- A fitter presses this with the palm to free a locked pneumatic clamp when the air is off.
- Datum: its lower end, z = 0, resting on the edge of a steel link at 45 HRC.
- Travel 3.5 mm down, push up to 150 N; the link pushes it back.
- Guides, both 5 mm: a steel block from z = 2.4 to 5.45, an aluminium roof from 6.75 to 8.85. An O-ring 5 x 1 lies between them.
- Under the block is a recess 8 wide, z = 1.25 to 2.4, for whatever keeps the pin from falling out.
- Below the recess it stands in a saddle of the clevis, 8 mm wide with ends of radius 2. The saddle's middle is 1 mm in front of the pin's axis, its floor at z = −0.25.
- The clamp's arm sweeps past 15 mm above the datum.
- Dust, sweat, dry air. 1,500 a year.

Bare hands and workshop dust ask for stainless steel, and the link's edge asks for a hard end. Grade 420 gives both: the pin is turned from bar, hardened to 50 HRC, and its stem ground to 4.92 for the 5 mm guides.

The tip is 4 mm wide. Above it a 3.2 groove takes an E-clip, which sits in the recess and lets the pin rise only 0.3 mm further. The groove is the weakest section: 150 N on 8 mm² is 19 MPa.

The head is 7.5 wide and 2 thick. Its underside stands 3.5 mm above the roof at rest, so the head itself ends the travel. Its top is at 14.35, which keeps it under the passing arm even when the clip lets it rise. Its upper edge has a 0.5 chamfer for the palm.

The model, in CadQuery:

```python
"""Release pin."""

import cadquery as cq

SLIP = 0.08  # play in the 5 mm guides, off the stem's diameter
ROOM = 0.05  # the clip's play in its groove, in all
LEAD_IN = 0.3
HEAD_TOP = 28
CRANK = 14
OVER_CENTRE = 0.4
LINK_R = 4.75
ROD_PIN_Z = CRANK + OVER_CENTRE
RELEASE_D = 5
RELEASE_HEAD_D = 7.5
RELEASE_HEAD_H = 2
RELEASE_EDGE = 0.5
RELEASE_TRAVEL = 3.5
RELEASE_Z = ROD_PIN_Z + LINK_R
RELEASE_L = HEAD_TOP + RELEASE_TRAVEL - RELEASE_Z
RELEASE_TIP_D = 4
CLIP_Z = 1.5
CLIP_GROOVE_D = 3.2
CLIP_T = 0.6


def turned(profile):
    """A round piece from its half section (radius, place along the axis)."""
    return cq.Workplane("XZ").polyline(profile).close().revolve(360, (0, 0), (0, 1))


r, head, groove, top, c, e = (RELEASE_D - SLIP) / 2, RELEASE_HEAD_D / 2, CLIP_GROOVE_D / 2, RELEASE_L + RELEASE_HEAD_H, LEAD_IN, RELEASE_EDGE
tip = RELEASE_TIP_D / 2

result = turned([(0, 0), (tip - c, 0), (tip, c), (tip, CLIP_Z), (groove, CLIP_Z), (groove, CLIP_Z + CLIP_T + ROOM), (r, CLIP_Z + CLIP_T + ROOM), (r, RELEASE_L),
               (head - c, RELEASE_L), (head, RELEASE_L + c), (head, top - e), (head - e, top), (0, top)])
```
